This is the top of a combat robot's welded body; one is needed. Datum: nose, centre line, top face; x runs aft, in mm.

It joins 6.35 thick side plates, inner faces y ±337.65, notched 40.4 long at x 330 and 730. The sloping front frame meets it at x 173.25. It lies on the tail frame, whose outer face is x 894.

Two walls beneath carry the lifting arm, with M8 threads at x 416/504/592, y ±121. Together they push up to 1.2 kN fore and aft. The arm is 176 wide, and its tail crosses roof level as far back as x 617. Tyres rise through x 212–831, y 216–294.

Flat covers lie on top, held by M6 screws at (187.75/533.6/879.5, ±329.65/±100), (879.5, ±70) and (656, 0/±70). Visitors should see in.

An open frame leaves room for the tyres and the view. I laser-cut it in one piece from 6.35 mm S355, which welds to the neighbouring plates and takes M6 threads directly.

The side and front strips are 16 mm wide and the tail rail 22 mm. The arm's opening is 182 mm wide, 3 mm clear on each side, and ends at x 637, 20 mm behind the sweep of the tail. A 16 mm strip runs along each side of it, joined by a 32 mm bar behind.

Rounded ears, 28 mm wide, reach out from these strips to the six wall screws. At 1.2 kN each screw takes about 200 N. Their holes are countersunk so that the covers lie flat. Two 40 mm tabs on each side locate the frame in the side plates before welding. The 17 cover holes are tapped after welding, so heat and spatter can't spoil the threads.

The model, in CadQuery:

```python
"""Roof frame."""

import math
import cadquery as cq


def tan(angle):
    return math.tan(math.radians(angle))


SIDES = (-1, 1)
PLATE = 6.35  # quarter-inch stock for 6 mm plate
CLEAR = {3: 3.2, 5: 5.5, 6: 6.6, 8: 9, 10: 10.5}  # clearance holes
SINK_D = {6: 13.44, 8: 17.92}  # ISO 10642 heads
BASE_L = 900
BASE_W = 700
BODY_H = 160
WEDGE = 44
NOSE_X = 5
RAIL = 22
STRIP = 16
WINDOW_R = 8
PANE = 6
PANE_SCREW_IN = 14.5
FRAME_Y = BASE_W / 2 - PANE
TAIL_X = BASE_L - PANE
INNER_Y = FRAME_Y - PLATE
KNUCKLE_X = NOSE_X + BODY_H / tan(WEDGE)
MITRE = PLATE * tan(WEDGE / 2)
TAB = 40
ROOF_TABS = (330, 730)
ARM_SLOT_Y, ARM_SLOT_END = 91, 637
ROOF_EAR_D = 28
TAIL_LID_SCREW_Y = 70
FLAP_SCREW_X = 656
BULKHEAD_BOLTS_X = (416, 504, 592)
BULKHEAD_BOLT_Y = 121


def spaced(first, last, count):
    return [first + (last - first) * k / (count - 1) for k in range(count)]


BULKHEAD_BOLTS = [(x, s * BULKHEAD_BOLT_Y) for s in SIDES for x in BULKHEAD_BOLTS_X]
ROOF_FRONT = KNUCKLE_X + MITRE
LID_SCREWS = [
    (x, s * y)
    for s in SIDES
    for y in (INNER_Y - STRIP / 2, ARM_SLOT_Y + STRIP / 2 + 1)
    for x in spaced(ROOF_FRONT + PANE_SCREW_IN, TAIL_X - PANE_SCREW_IN, 3)
]
TAIL_LID_SCREWS = [(TAIL_X - PANE_SCREW_IN, s * TAIL_LID_SCREW_Y) for s in SIDES]
FLAP_SCREWS = [(FLAP_SCREW_X, y) for y in spaced(-TAIL_LID_SCREW_Y, TAIL_LID_SCREW_Y, 3)]


def plate(x0, x1, half_width):
    return (
        cq.Workplane("XY")
        .moveTo((x0 + x1) / 2, 0)
        .rect(x1 - x0, 2 * half_width)
        .extrude(-PLATE)
    )


front, back, edge = ROOF_FRONT + STRIP, TAIL_X - RAIL, INNER_Y - STRIP

# window around the arm slot's surround and the bulkhead bolt ears
ears = (
    cq.Workplane("XY")
    .pushPoints([(x, 0) for x in BULKHEAD_BOLTS_X])
    .slot2D(2 * BULKHEAD_BOLT_Y + ROOF_EAR_D, ROOF_EAR_D, 90)
    .extrude(-PLATE)
)
window = (
    plate(front, back, edge)
    .cut(plate(front, ARM_SLOT_END + 2 * STRIP, ARM_SLOT_Y + STRIP))
    .cut(ears)
    .edges("|Z")
    .filter(lambda e: abs(abs(e.Center().y) - BULKHEAD_BOLT_Y) > 1)
    .fillet(WINDOW_R)
)

arm_slot = plate(0, ARM_SLOT_END, ARM_SLOT_Y).edges("|Z and >X").fillet(3)

tabs = (
    cq.Workplane("XY")
    .pushPoints([(x, s * INNER_Y) for x in ROOF_TABS for s in SIDES])
    .rect(TAB, 2 * PLATE)
    .extrude(-PLATE)
)

result = (
    plate(ROOF_FRONT, TAIL_X, INNER_Y)
    .cut(window)
    .cut(arm_slot)
    .union(tabs)
    .faces(">Z")
    .workplane(origin=(0, 0, 0))
    .pushPoints(LID_SCREWS + TAIL_LID_SCREWS + FLAP_SCREWS)
    .hole(6)
    .faces(">Z")
    .workplane(origin=(0, 0, 0))
    .pushPoints(BULKHEAD_BOLTS)
    .cskHole(CLEAR[8], SINK_D[8], 90)
)
```
